- Closes the gap under each door of a toy car, between the chassis floor and the door. One on each side, 400,000 a year.
- Datum: middle of the door opening lengthwise, y from the car's centre line, z from the ground.
- Chassis: floor's upper face at z 8.5, underside at z 7, outer edge at y 45.6. Two pegs, 2.4 mm thick and 1.8 mm high, at x ±22, y 43.4.
- Body: jambs at x ±32.9. Its inner flank comes down to z 10 over y 40.1 to 41.6 after the sill is in place.
- Door: lower edge at z 13.5 when shut. Open, its outer face is down to about z 12.2 at y 46.6, and its lower edge to about z 11.4 at y 44.7.
- The coachwork beside it is about 48 mm from the centre line.
- No load but a child's fingers.

Two neighbours hold this piece, so it needs no screw. A flange 1.3 mm thick lies on the chassis floor. Its two 2.34 mm holes press over the 2.4 mm pegs, and its inner edge at y 39.6 runs under the body's flank with 0.2 mm to spare. Once the body is on, the sill can't lift.

Outside, a lip hangs over the floor's edge down to z 7 and rises to z 12, 1.5 mm under the shut door. The open door dips almost to that height just inside the lip. A square inner corner would nearly touch it, so I bevel the corner, which leaves about 0.5 mm.

The section is the same over all 65 mm, and both holes lie on one line at equal distances from the middle. Turned half round, the piece fits the other side, and one ABS mould parted at the widest line serves both.

The part in OpenSCAD (millimetres):

```openscad
// Sill. A piece of its own, so that the body comes down between the hung doors

$fn = 96;

WALL = 1.5;
THIN = 1.3;
SILL_Z = 7;
DOOR_X0 = -33;
DOOR_X1 = 32;
SILL_TOP = 12;
SILL_PEGS = [-22, 22];
SILL_PEG_Y = 43.4;
SILL_PEG = 2.4;
FLOOR_Z = SILL_Z + WALL;
CHASSIS_Y = 45.6;

// Sketch plane across the car: (y, z); it grows toward the tail.
module front(x) {
    translate([x, 0, 0]) rotate([90, 0, 90]) children();
}

length = DOOR_X1 - DOOR_X0;
section = [
    [39.6, FLOOR_Z],
    [CHASSIS_Y + 0.3, FLOOR_Z],
    [CHASSIS_Y + 0.4, SILL_Z],
    [47.6, SILL_Z],
    [47.9, FLOOR_Z + 0.6],
    [47.7, SILL_TOP],
    [47.3, SILL_TOP],
    [46.1, SILL_TOP - 1.3],
    [46, FLOOR_Z + THIN],
    [39.6, FLOOR_Z + THIN]
];

module sill() {
    difference() {
        front(-length / 2) linear_extrude(length) polygon(section);
        for (x = SILL_PEGS)
            translate([x, SILL_PEG_Y, FLOOR_Z])
                cylinder(r = (SILL_PEG - 0.06) / 2, h = 6, center = true);
    }
}

sill();
```
